The left end of a microscope's focus shaft turns in the wall of an aluminium column and needs a bearing there. All distances are from the column's middle plane.
- Column: a reamed 14 mm hole from 20.5 mm outward, with a flat spot face 22 mm across at 32 mm
- Shaft: steel, 6.96 mm in diameter, present from 16 to 34.2 mm
- Outside the bearing runs a plastic friction washer, 7.3 mm bore and 19.5 mm outside, whose inner face is at 33.4 mm; it pushes toward the column with 38 N, or up to 95 N
- Radial load: 425 N when a hand forces the drive against a stop
- Slow, occasional turning by hand, with grease
- The bearing must not work loose or turn in the column

Slow turning under grease needs only a plain bearing. I turn it from C360 brass, which runs well on steel, and finish bore and seat in one chucking so that they are concentric.

The seat is 14.045 mm in the 14 mm hole, a press fit that stops it turning. A 0.8 mm taper leads it in. It ends at 22.5 mm, 2 mm short of the column's channel, so nothing stands out inside.

A flange 20 mm across and 1.4 mm thick rests on the spot face and gives the friction washer its full running face. The washer's push seats the bush harder instead of driving it out.

The 7 mm bore has 0.04 mm of clearance as turned, part of which the press fit takes up. The bearing is 10.9 mm long. At the worst load the pressure is 425 / (7 x 10.9) = 5.6 MPa, which is low for brass.

The model, in build123d:

```python
"""Shaft bush."""

from build123d import *

bush_tight = 0.045
left_journal = 7
bush_d = 14
bush_in_y = 22.5
bush_y = 32
bush_flange_d = 20
bush_flange_y = 33.4


def turned(*points):
    """A solid of revolution about z from its (diameter, z) corners."""
    with BuildPart() as part:
        with BuildSketch(Plane.XZ):
            Polygon(*[(d / 2, z) for d, z in points], align=None)
        revolve(axis=Axis.Z)
    return part.part


bush_seat = [(bush_d - 0.6, bush_in_y), (bush_d + bush_tight, bush_in_y + 0.8), (bush_d + bush_tight, bush_y)]

result = turned((left_journal, bush_in_y), *bush_seat, (bush_flange_d, bush_y), (bush_flange_d, bush_flange_y), (left_journal, bush_flange_y))
```
